Two driven wheels carry and steer a household robot on tiles, wood and carpet, and pull it over door sills. This is the part that grips the floor.

Requirements, from the wheel's axis and the rim's outer edge:

- The rim is nylon, 16 wide and 55 in diameter, falling to 54.7 at its inner edge and 54.8 at its outer. A ridge runs round it 5 mm from the outer edge, 0.6 high and 1.2 wide at its foot.
- The axis is 33 above the floor when the robot stands level.
- The gear case stands 1 mm outside the rim's outer edge and doesn't turn with it; the wheel housing leaves 2 mm above the wheel.
- Load on each wheel: up to 19 N. Torque: 0.2 N m steady, 0.65 for moments.
- It must neither creep round the rim nor walk off it, and must not mark pale floors.
- 100,000 pieces a year, fitted without glue.

At 0.65 N m the tread is asked for 0.65 / 0.033 = 20 N, more than the 19 N on the wheel, so grip sets the limit and the tyre has to be soft. TPE gives grip and can be injection moulded without a curing step.

The bore is 1.6 to 2.7% smaller than the rim, so the tyre is stretched on and clamps itself. A groove in the bore takes the rim's ridge and stops it from walking sideways.

The tread has two rows of 24 blocks, parted by slots up to 1.7 deep, 2.8 wide at the tyre's edges and 2.5 toward its middle, which give edges to bite on a sill. The rows are staggered by half a pitch, so one row's block passes while the other has a slot. A plain band 1.2 wide between them carries the wheel evenly on hard floors.

The mould parts on that band. The tyre is soft enough to be stripped off the core over its inner groove.

The model, in build123d:

```python
"""Tyre. Two staggered rows of blocks; it is stretched over the rim. The wheel's axis is z, which points out of the robot; z = 0 is the gear case's face, 1 mm outside the rim's outer edge."""

from build123d import *

DRAFT = 0.6  # degrees, where no other taper is given; the tread's slots have 1
TYRE_R, TYRE_W, RIM_R, TREAD_BLOCKS = 33, 16, 27.5, 24
RIDGE_Z = -6


def outline(points, r=0):
    """A polygon. A third number in a point, or r, rounds that corner."""
    face = Face(Wire.make_polygon([p[:2] for p in points]))
    for p in points:
        if radius := p[2] if len(p) > 2 else r:
            face = face.fillet_2d(radius, [face.vertices().sort_by_distance((*p[:2], 0))[0]])
    return face


def rect(x0, x1, y0, y1, r=0):
    (x0, x1), (y0, y1) = sorted((x0, x1)), sorted((y0, y1))
    return outline([(x0, y0), (x1, y0), (x1, y1), (x0, y1)], r)


def prism(sketch, z0, z1):
    return Solid.extrude(Pos(Z=z0) * sketch, (0, 0, z1 - z0))


def drafted(sketch, z0, z1, taper=DRAFT):
    """The sketch at z0, extruded to z1 and narrowing on the way."""
    solid = prism(sketch, z0, z1)
    return solid.draft([f for f in solid.faces() if abs(f.normal_at().Z) < 0.5], Plane((0, 0, z0), z_dir=(0, 0, z1 - z0)), taper)


def turned(profile, start=0, angle=360):
    """Revolves a profile in (r, z) about z."""
    return Rot(Z=start) * Solid.revolve(Plane.XZ * outline(profile), angle, Axis.Z)


def cut(solids):
    add(solids, mode=Mode.SUBTRACT)


TYRE_IN, TYRE_OUT = -1 - TYRE_W, -1


def ridge(r):
    return [(r, RIDGE_Z - 0.6), (r + 0.6, RIDGE_Z), (r, RIDGE_Z + 0.6)]


middle, pitch = (TYRE_IN + TYRE_OUT) / 2, 360 / TREAD_BLOCKS
with BuildPart() as tyre:
    add(turned([(RIM_R - 0.6, TYRE_IN), (TYRE_R - 0.9, TYRE_IN), (TYRE_R - 0.1, TYRE_IN + 1), (TYRE_R, middle), (TYRE_R - 0.1, TYRE_OUT - 1), (TYRE_R - 0.9, TYRE_OUT), (RIM_R - 0.8, TYRE_OUT),
                *ridge(RIM_R - 0.73)[::-1]]))
    cut([Rot(Z=(k + shift) * pitch) * drafted(rect(TYRE_R - 1.8, TYRE_R + 2, -1.4, 1.4), z, middle + way * 0.6, 1) for k in range(TREAD_BLOCKS) for shift, z, way in ((0.25, TYRE_IN, -1), (0.75, TYRE_OUT, 1))])

result = tyre.part
```
